- Upright carrier for the fuses, converters and safety modules of a mobile robot, behind its lift.
- Datum: rear face of a cross rib for y, robot's middle for x, floor for z.
- Rib: M5 nuts at x ±22, z 98.
- Top plate: underside at z 267, countersunk M5 holes at x ±18, 16 mm ahead of the datum.
- Behind: a 35 × 266 mm device rail at z 185, fixed at x ±120. With its devices it weighs 1.1 kg and reaches about 126 mm back.
- In front: a circuit board, 130 × 70 mm, centred at x −62, z 185, with holes at ±60 and ±30 mm.
- Many cables must pass fore and aft below z 140.
- Bars that move up and down start at x ±148.
- 200 a year, dry indoor use.

Rail and board sit at the same height, so I put them back to back on one sheet. The panel is 3 mm 5052-H32, laser cut with a single bend.

It is 270 mm wide, just over the rail's length, and leaves 13 mm to the moving bar on each side. Below z 140 it narrows to a 68 mm stem, and the cables run past on both sides. The stem goes down to the rib's two nuts.

At the top, a 60 mm tongue is bent forward under the top plate and takes two clinched M5 nuts. Foot and tongue are 169 mm apart. The devices' overhang, about 11 N × 60 mm, therefore puts only 4 N on each end.

The rail has clinched nuts too, since the board covers part of the other face. The board stands on four pressed-in standoffs, 7 mm clear of the sheet.

CAD program (CadQuery, mm):

```python
"""Power panel. A bulkhead with the rail behind it and the interface board in front; the cables pass beside its stem."""

import cadquery as cq

SIDES = (1, -1)
CLEAR = {3: 3.4, 4: 4.5, 5: 5.5, 6: 6.6, 8: 9}  # clearance holes
CLINCH = {4: (5.4, 7.9, 2), 5: (6.4, 8.7, 2)}  # self-clinching nuts: hole, body and height


def grid(a, b):
    return [(s * a, t * b) for s in SIDES for t in SIDES]


RIB_Y = 150
RIB_T = 3
RIB_SCREWS = (-22, 22)
RIB_SCREW_Z = 98
TOP_Z = 267
SHEET_T, SHEET_R = 3, 4  # aluminium sheet and its inside bend radius
PANEL_Y, PANEL_W, PANEL_FOOT, PANEL_TOP, TONGUE_W, TONGUE_L = RIB_Y + RIB_T, 270, 88, 236, 60, 26
STEM_W, STEM_Z, TONGUE_SCREWS, TONGUE_Y = 68, 140, (-18, 18), RIB_Y - 13
RAIL_Z = 185
RAIL_SCREWS = (-120, 120)
BOARD_X = -62
BOARD_HOLES = grid(60, 30)

STANDOFF_HOLE = 4.2
BOARD_BOLTS = [(BOARD_X + x, RAIL_Z + z) for x, z in BOARD_HOLES]


def plate(width, foot):
    """A sheet with rounded corners, from this foot up to the panel's top."""
    return (
        cq.Workplane("XZ")
        .center(0, (PANEL_TOP + foot) / 2)
        .rect(width, PANEL_TOP - foot)
        .extrude(-SHEET_T)
        .edges("|Y")
        .fillet(6)
    )


bend_z = TOP_Z - SHEET_T - SHEET_R
tongue = (
    cq.Workplane("YZ")
    .moveTo(0, PANEL_TOP)
    .lineTo(0, bend_z)
    .tangentArcPoint((-SHEET_R, TOP_Z - SHEET_T), relative=False)
    .lineTo(-TONGUE_L, TOP_Z - SHEET_T)
    .lineTo(-TONGUE_L, TOP_Z)
    .lineTo(-SHEET_R, TOP_Z)
    .tangentArcPoint((SHEET_T, bend_z), relative=False)
    .lineTo(SHEET_T, PANEL_TOP)
    .close()
    .extrude(TONGUE_W / 2, both=True)
)

panel = (
    plate(PANEL_W, STEM_Z)
    .union(plate(STEM_W, PANEL_FOOT))
    .union(tongue)
    .copyWorkplane(cq.Workplane("XZ"))
    .pushPoints([(x, RIB_SCREW_Z) for x in RIB_SCREWS])
    .hole(CLEAR[5])
    .pushPoints(BOARD_BOLTS)
    .hole(STANDOFF_HOLE)
    .pushPoints([(x, RAIL_Z) for x in RAIL_SCREWS])
    .hole(CLINCH[4][0])
    .copyWorkplane(cq.Workplane("XY", origin=(0, 0, TOP_Z)))
    .pushPoints([(x, TONGUE_Y - PANEL_Y) for x in TONGUE_SCREWS])
    .hole(CLINCH[5][0], SHEET_T)
)

result = panel
```
